The air pump in our table-top unit hums, and we need a mount that holds it without passing the vibration to the shell. The pump weighs 92 g. Its round motor is 27 mm in diameter and 32 mm long, and lies level.

Take the motor's axis as datum. Two 6 mm posts stand 21 mm to either side of it. Round each post is a rigid seat, 7.5 mm below the axis. The post's top stands 2.1 mm above that seat and takes a screw with a 9 mm washer, which must tighten down on the post. The unit's floor is 16.3 mm below the axis. The motor has to go in from one end, by hand and without glue. We build 20,000 units a year.

Only something soft between motor and posts keeps the hum out of the shell, so the mount is one piece of NBR, compression moulded round a core.

A ring 24 mm long grips the motor. Its bore is 26.3 mm, 0.7 mm under the motor, so stretch holds it without glue. The outside is 31 mm. Stretched over the motor it grows to √(13.5² + 15.5² − 13.15²) = 15.8 mm radius and clears the floor by 0.5 mm. An outside of 32 mm would grow to √(13.5² + 16² − 13.15²) = 16.3 mm, which takes up all the room above the floor: the ring would touch it and pass some of the hum to it.

Two ears rest on the seats. They are 2.5 mm thick, while the posts leave 2.1 mm under the washers. Each washer therefore stops on its post and squeezes the rubber by 0.4 mm, or 16%, however hard the screw is turned. The 6.2 mm holes pass over the posts. The ears span 53 mm, 1 mm beyond each washer, and are 16 mm wide.

CAD program (FreeCAD, mm):

```python
"""Pump sleeve. The rubber mount: a ring round the motor with two ears, its axis along Y."""

import FreeCAD as App
import Part
from FreeCAD import Vector

SEAM = 20.5
POST_TOP = 13
BOSS_R = 3
MOTOR_D = 27
MOUNT_L, MOUNT_T, MOUNT_EAR = 24, 2.5, 21
RING_D = 31  # stretched over the motor, the ring clears the unit's floor by 0.5
WASHER_D = 9

ear = POST_TOP - SEAM
ring = Part.makeCylinder(RING_D / 2, MOUNT_L, Vector(0, -MOUNT_L / 2, 0), Vector(0, 1, 0))

ear_l, ear_w = 2 * MOUNT_EAR + WASHER_D + 2, MOUNT_L - 8
ears = Part.makeBox(ear_l, ear_w, MOUNT_T, Vector(-ear_l / 2, -ear_w / 2, ear))
ears = ears.makeFillet(4, [e for e in ears.Edges if e.BoundBox.ZLength > MOUNT_T / 2])
for x in (-MOUNT_EAR, MOUNT_EAR):
    ears = ears.cut(Part.makeCylinder(BOSS_R + 0.1, MOUNT_T + 2, Vector(x, 0, ear - 1)))

bore = Part.makeCylinder(MOTOR_D / 2 - 0.35, 2 * MOUNT_L, Vector(0, -MOUNT_L, 0), Vector(0, 1, 0))
mount = ring.fuse(ears).removeSplitter().cut(bore).removeSplitter()

result = mount
Part.show(result)
```
